The lower end of a toy car's shock joins three things: a steel rod, a coil spring and the swing arm. Measured along the shock from its upper eye, fully out:

- **Rod:** 3 mm, knurled, ends at 64 mm.
- **Spring:** 15 mm outside, 1 mm wire, must rest at 55 mm. It pushes 5 to 12 N.
- **Tube:** aluminium, 8.9 mm across, ends at 41 mm.
- **Arm:** an M3 bolt at 73.5 mm, square to the shock, between two cheeks 6 mm apart.

After 10.6 mm of travel this part must meet the tube and end the arm's swing. A hard landing then puts 150 N through it. The eye turns on the bolt as the arm moves. The yearly number is 120,000.

I choose PA6-GF30, moulded, since the part needs a stiff seat and an eye that turns on a steel bolt.

Its upper end lies at 41 + 10.6 = 51.6 mm, so it lands on the tube exactly at full travel. The contact ring, from the 3 mm rod to 6.4 mm, has 25 mm², and 150 N gives about 6 MPa. The blow passes down the foot and not through the rod.

The rod's hole is 2.97 mm and holds the knurl by a press fit over 12.4 mm. A flange 16 mm across seats the spring at 55 mm, and a 12.6 mm shoulder above it centres the coils. Behind the flange the body tapers, which leads the load into the neck.

The eye is 5 mm wide, so 0.5 mm is free at each cheek. Its 3.2 mm hole is narrowest in the middle, as it is cored from both sides.

CAD program (FreeCAD, mm):

```python
"""Shock foot."""

import FreeCAD as App
import Part
from FreeCAD import Vector
from math import atan2, cos, degrees, dist, radians, sin, tan

DRAFT, RIB_DRAFT = 1.0, 0.6
LARGE_CLEAR = 3.2
WHEEL_R = 45
AXLE_X = 110
ARM_TILT = 13
ARM_SWING = 20
ARM_PIVOT = (-49, 13.5)
ARM_EYE = (-7, 27)
POST_X = 40
POST_PITCH = 16
SHOCK_Z = 113.5
EYE_W = 5
SPRING_TO = 55
TUBE_END = 41
SHOCK_ROD_END = 64
SHOCK_ROD_D = 3


def polar(r, angle, about=(0, 0)):
    return (about[0] + r * cos(radians(angle)), about[1] + r * sin(radians(angle)))


def heading(a, b):
    return degrees(atan2(b[1] - a[1], b[0] - a[0]))


def turn(point, angle, about=(0, 0)):
    return polar(dist(about, point), heading(about, point) + angle, about)


def on_arm(point):
    """Where a point of a rear arm lies, as (x, z)."""
    x, z = turn(point, -ARM_TILT)
    return (AXLE_X + x, WHEEL_R + z)


PIVOT, SHOCK_TOP, SHOCK_FOOT = on_arm(ARM_PIVOT), (POST_X + POST_PITCH / 2, SHOCK_Z), on_arm(ARM_EYE)
SHOCK_L = dist(SHOCK_TOP, SHOCK_FOOT)
SHOCK_STROKE = SHOCK_L - dist(SHOCK_TOP, turn(SHOCK_FOOT, ARM_SWING, PIVOT))


def rect(x0, y0, x1, y1, z):
    return Part.makePolygon([Vector(x0, y0, z), Vector(x1, y0, z), Vector(x1, y1, z), Vector(x0, y1, z), Vector(x0, y0, z)])


def pad(x0, y0, x1, y1, z0, z1, draft=DRAFT):
    """Extrudes a rectangle from z0 to z1, narrowing by the draft."""
    lean = abs(z1 - z0) * tan(radians(draft))
    return Part.makeLoft([rect(x0, y0, x1, y1, z0), rect(x0 + lean, y0 + lean, x1 - lean, y1 - lean, z1)], True, True)


def peg(at, d, z0, z1, draft):
    """A round feature of diameter d at z0, narrowing toward z1."""
    high = abs(z1 - z0)
    tip = d / 2 - high * tan(radians(draft))
    return Part.makeCone(d / 2, tip, high, Vector(*at, z0), Vector(0, 0, 1 if z1 > z0 else -1))


def waisted(at, d, z0, z1):
    """A bore cored from both ends, with its size in the middle."""
    return [peg(at, d, (z0 + z1) / 2, end, -RIB_DRAFT) for end in (z0, z1)]


def turned(profile):
    """Revolves an (r, x) profile about the x axis."""
    points = [Vector(x, r, 0) for r, x in profile]
    return Part.Face(Part.makePolygon(points + points[:1])).revolve(Vector(0, 0, 0), Vector(1, 0, 0), 360)


bump = TUBE_END + SHOCK_STROKE  # meets the tube at the end of the arm's swing
foot = turned([(0, bump), (3.2, bump), (3.4, SPRING_TO - 1.4), (6.3, SPRING_TO - 1), (6.3, SPRING_TO), (8, SPRING_TO + 0.03), (8, SPRING_TO + 1.2), (5, SPRING_TO + 2.4), (3.4, SPRING_TO + 4.5), (3, SHOCK_ROD_END + 1.5), (0, SHOCK_ROD_END + 1.5)])
sides = []
for side in (1, -1):
    sides.append(peg((SHOCK_L, 0), 8, 0, side * EYE_W / 2, DRAFT))
    sides.append(pad(SHOCK_ROD_END, -2.8, SHOCK_L - 2, 2.8, 0, side * 1.9))
foot = foot.multiFuse(sides).removeSplitter()
foot = foot.cut(Part.makeCylinder((SHOCK_ROD_D - 0.03) / 2, SHOCK_ROD_END - bump, Vector(bump, 0, 0), Vector(1, 0, 0)))
for bore in waisted((SHOCK_L, 0), LARGE_CLEAR, -EYE_W / 2, EYE_W / 2):
    foot = foot.cut(bore)

result = foot
Part.show(result)
```
